The lid of our fog chamber is pulled down by four M6 screws outside the chamber's wall. Each screw needs a distance piece that stops the lid at the right height, so 800 a year.

Datum is the floor plate's top. The wall is a pipe 123 mm tall, standing in a groove 3 mm deep. The lid has a groove 5.8 mm deep over the pipe's rim, with a rubber cord of 3.5 mm in it that should be squeezed by a fifth. The screws pass 6.6 mm holes in both plates, and the pipe's outside is 16 mm from each screw's axis.

A screw may pull with 1,000 N. Disinfectant can run down the outside.

The length does the work. The pipe's rim stands 120 mm above the floor plate. A 3.5 mm cord squeezed by a fifth needs 2.8 mm, so the lid groove's bottom belongs at 122.8 mm, and its underside 5.8 mm lower, at 117 mm. I make the sleeve 117 mm long. The fitter then tightens until it stops, to 1.2 N m at most (0.2 × 6 mm × 1,000 N), and the seal can't be crushed.

Tube of 12 mm outside and 2.5 mm wall leaves a 7 mm bore for the M6 screw and stays 10 mm clear of the pipe. Its section is 75 mm², so 1,000 N gives 13 MPa. PVC bears that in compression and doesn't corrode, but with a modulus of about 3,000 MPa it shortens by 0.5 mm, and the cord is then squeezed by a third, not a fifth. So the sleeve is made of stainless steel 316, in the same size: it shortens by less than 0.01 mm and stands the disinfectant as well as the screws, which are of the same steel.

Sawing leaves the ends rough and the length loose, so both ends are faced: four unequal sleeves would tilt the lid.

CAD program (build123d, mm):

```python
"""Tie sleeve, of stainless steel 316. Its M6 screw is tightened to 1.2 N m at most."""

import functools
from build123d import *

UP = (Align.CENTER, Align.CENTER, Align.MIN)
CHAMBER_H = 123
CHAMBER_SUNK = 3
SLEEVE_D, SLEEVE_WALL, SLEEVE_L = 12, 2.5, CHAMBER_H - 2 * CHAMBER_SUNK  # the lid stops on them with its seal squeezed by a fifth


@functools.cache
def tube(outer, bore, length):
    with BuildPart() as part:
        Cylinder(outer / 2, length, align=UP)
        if bore:
            Hole(bore / 2)
    return part.part


result = tube(SLEEVE_D, SLEEVE_D - 2 * SLEEVE_WALL, SLEEVE_L)
```
